- The sliding link between a robot's bracket and a soft gripper, and its air line. Heights are from its lower end.
- Lower end: seats on the floor of a socket that has a 4.2 mm air hole. The socket is tapped M7 × 0.75 from 2 to 8 mm up, bored 6.25 mm below that and 7.1 mm above it, up to 13 mm.
- A fixed sleeve guides it: 7 mm bore from 23 to 38.5 mm up, then a recess, 9 mm across and 1.5 mm deep. The tube slides up by 10 mm, and the sleeve must stop it on the way down.
- Upper end: takes an M5 hose fitting with a 4.5 mm thread and an 8 mm washer, tightened to 1 N m.
- Worst landing, on one finger tip: 0.37 N m of bending, before friction in the slide adds to it.
- Spring and sleeve go on from below.
- Wiped daily; 3,000 a year.

As the sleeve goes on from below, the upper end can carry a fixed head. It is 8.6 mm across and 1.5 mm thick, sinks into the recess and stops the tube. The 8 mm washer lies wholly on it.

The slide is 6.94 mm across, 0.06 mm under the bore. That is a plain bearing, in nickel-plated brass turned from round bar. Overall it is 40 mm long.

From the top a 4.2 mm hole runs halfway down, and its first 7.5 mm are tapped M5. The lower half is bored only 3 mm, which leaves metal under the M7 thread: with a root of about 6 mm, the worst landing gives some 370 / 20 = 18.5 MPa there before friction. The finger tip is 50 mm off the axis and the guide some 15 mm long, so at a greased friction of 0.1 the slide holds back 2 × 0.1 × 50 / 15 = 0.67 of the landing force. That triples the bending to 1.11 N m and the stress to some 1110 / 20 = 55.5 MPa, still well under the 170 MPa or more at which such bar yields. At a friction of 0.15 the slide would jam, so it must never run dry: grease it again whenever wiping has bared it.

The lower end is a 6 mm point, 3.2 mm long, which passes the tapped part of the socket and seats flat on its floor. So the tube's height is set by metal and not by how the thread runs out.

The part in build123d (millimetres):

```python
"""Stem tube. Goes through sleeve and spring from the rear. Origin: the end of its point."""

import math
from build123d import *

M5_D = 5
M5_DRILL = 4.2
LEAD_IN = 0.3
DRILL_POINT = 140
STRAIGHT_HEX_H = 6.5
TWIN_HEX_H = 3.5
SIDE_HEX_H = 8.5
SEAT_H = 5
GUIDE_D, GUIDE_PLAY = 7, 0.06  # a plain bearing, with PTFE grease that is renewed every 500 hours
TAP_L = 7.5
HEAD_D = 8.6
HEAD_H = 1.5
SOCKET_L = 13
POINT_D = 6
POINT_L = 3.2
POINT_BORE = 3
SLEEVE_L = 17
SPRING_L, LONG_SPRING_L = 15, 19.5
SOCKET_Z = STRAIGHT_HEX_H + SEAT_H - SOCKET_L
STRAIGHT_SLEEVE_Z = STRAIGHT_HEX_H + SPRING_L
TWIN_SLEEVE_Z = TWIN_HEX_H + LONG_SPRING_L
SIDE_SLEEVE_Z = SIDE_HEX_H + LONG_SPRING_L
STRAIGHT_REAR, TWIN_REAR, SIDE_REAR = (z + SLEEVE_L for z in (STRAIGHT_SLEEVE_Z, TWIN_SLEEVE_Z, SIDE_SLEEVE_Z))
STRAIGHT_TUBE_L = STRAIGHT_REAR - SOCKET_Z
ON_BASE = (Align.CENTER, Align.CENTER, Align.MIN)


def drilled(d, depth):
    """A drill's hole from z = 0 upward, with its point."""
    with BuildPart() as hole:
        Cylinder(d / 2, depth, align=ON_BASE)
        with Locations((0, 0, depth)):
            Cone(d / 2, 0, d / 2 / math.tan(math.radians(DRILL_POINT / 2)), align=ON_BASE)
    return hole.part


tube_r, under_head = (GUIDE_D - GUIDE_PLAY) / 2, STRAIGHT_TUBE_L - HEAD_H
with BuildPart() as tube:
    with BuildSketch(Plane.XZ):
        Polygon((0, 0), (POINT_D / 2 - LEAD_IN, 0), (POINT_D / 2, LEAD_IN), (POINT_D / 2, POINT_L),
                (tube_r, POINT_L + tube_r - POINT_D / 2), (tube_r, under_head), (HEAD_D / 2, under_head),
                (HEAD_D / 2, STRAIGHT_TUBE_L), (0, STRAIGHT_TUBE_L), align=None)
    revolve(axis=Axis.Z)
    Hole(POINT_BORE / 2)
    with Locations(Location((0, 0, STRAIGHT_TUBE_L), (180, 0, 0))):
        add(drilled(M5_DRILL, STRAIGHT_TUBE_L / 2), mode=Mode.SUBTRACT)
        Cylinder(M5_D / 2, TAP_L, align=ON_BASE, mode=Mode.SUBTRACT)

result = tube.part
```
